Where a closed tablet chute leaves the rear of a press, the casing panel needs an opening of 101 × 90 mm, far larger than the chute, because the panel is pulled off straight while the chute slants; the space left round the chute must be covered from inside against powder and fingers. Seen from outside, with the opening's centre as datum, the chute's 68 × 33 mm rectangular tunnel crosses just behind the panel with its middle 13 mm to the left and 18 mm up, and runs outward 20° to the right and 28° downward. The cover must stay on the chute when the 1.5 mm panel comes off, carries no load, is touched by food dust and wiped clean, and is needed 60 times a year.

The cover is a flat plate that stays with the chute, so the panel can come and go in front of it. It measures 125 × 114 mm and laps the opening by 12 mm on every side.

Its hole follows the tunnel's slanting section: 68 / cos 20° = 72 mm wide and 33 / cos 28° = 37 mm high, with top and bottom edges that drop 13 mm from left to right. A laser cuts square to the sheet while the tunnel passes at a slant. The hole therefore takes in the tunnel's outline at both faces of the plate; cut to one face only, it would jam on the corners. It is also 0.3 mm larger on every side, as a folded chute easily comes out 0.3 mm over size and would not go through a hole without play; the weld, run all round the chute, closes that gap. At least 13 mm of sheet remains round it.

I use 1.5 mm stainless 316L, which suits food dust and can be welded to a thin chute. Laser cutting gives the outline and the odd-shaped hole in one step without tooling, which fits 60 a year. The plate is polished together with its chute.

The model, in OpenSCAD:

```openscad
// Rear chute collar, seen from outside: x to the right from the middle of the casing's rear, y up from the floor,
// z outward from the collar's inner face. The centre of the panel's opening lies at x = 164.5, y = 975.

$fn = 96;

SHEET = 1.5;
CASE_D = 1200;
MOUTH = [-42, 294];
HEADING = 110;
LENGTH = 440;
CHUTE_W = 68;
CHUTE_H = 33;
CHUTE_Z = 1145;
CHUTE_SLOPE = 28;
COLLAR_LAP = 12;
COLLAR_R = 5;
COLLAR_PLAY = 0.3;  // on every side of the chute; the weld closes it
eps = 0.01;

function corners(x, y) = [[x, y], [-x, y], [-x, -y], [x, -y]];

// From the plan of the chute to the rear side: x along the side, y inward from its face.
function side_point(p) = [
    -(MOUTH.x + p.x * cos(HEADING) - p.y * sin(HEADING)),
    CASE_D / 2 - (MOUTH.y + p.x * sin(HEADING) + p.y * cos(HEADING))
];

// From the sloping chute to the collar, just behind the panel, with z outward.
function collar_point(p) =
    let (q = side_point([p.x * cos(CHUTE_SLOPE) + p.z * sin(CHUTE_SLOPE), p.y]))
    [q.x, CHUTE_Z - p.x * sin(CHUTE_SLOPE) + p.z * cos(CHUTE_SLOPE), 2 * SHEET + 1 - q.y];

// The spans along the side of the casing, and in height, where the chute passes through its panel.
side_way = side_point([1, 0]) - side_point([0, 0]);
end_run = LENGTH * cos(CHUTE_SLOPE) + CHUTE_H * sin(CHUTE_SLOPE);
runs = [
    for (y = [-CHUTE_W / 2, CHUTE_W / 2])
        let (edge = side_point([0, y]))
        for (run = [(SHEET - edge.y) / side_way.y, end_run]) [edge.x, run]
];
exit_x = [for (r = runs) r[0] + side_way.x * r[1]];
exit_z = [for (r = runs) CHUTE_Z - r[1] * tan(CHUTE_SLOPE)];
across = [round(min(exit_x)) - 3, round(max(exit_x)) + 3];
heights = [round(min(exit_z)), round(max(exit_z) + CHUTE_H / cos(CHUTE_SLOPE)) + 3];

// The chute's long edges where they cross the two faces of the collar.
way = collar_point([1, 0, 0]) - collar_point([0, 0, 0]);
edges = [for (c = corners(CHUTE_W / 2, CHUTE_H / 2)) collar_point([0, c.x, c.y + CHUTE_H / 2])];

function crossing(z) = [
    for (edge = edges)
        let (p = edge + way * ((z - edge.z) / way.z)) [p.x, p.y]
];

near = crossing(0);
far = crossing(SHEET);

// A rounded rectangle between two values on each axis.
module window(u, v, radius) {
    translate([u[0] + radius, v[0] + radius])
        offset(r = radius)
            square([u[1] - u[0] - 2 * radius, v[1] - v[0] - 2 * radius]);
}

module collar() {
    difference() {
        linear_extrude(SHEET)
            window(
                [across[0] - COLLAR_LAP, across[1] + COLLAR_LAP],
                [heights[0] - COLLAR_LAP, heights[1] + COLLAR_LAP],
                COLLAR_R
            );
        translate([0, 0, -eps])
            linear_extrude(SHEET + 2 * eps)
                offset(delta = COLLAR_PLAY)
                    polygon([near[0], near[1], near[2], far[2], far[3], far[0]]);
    }
}

collar();
```
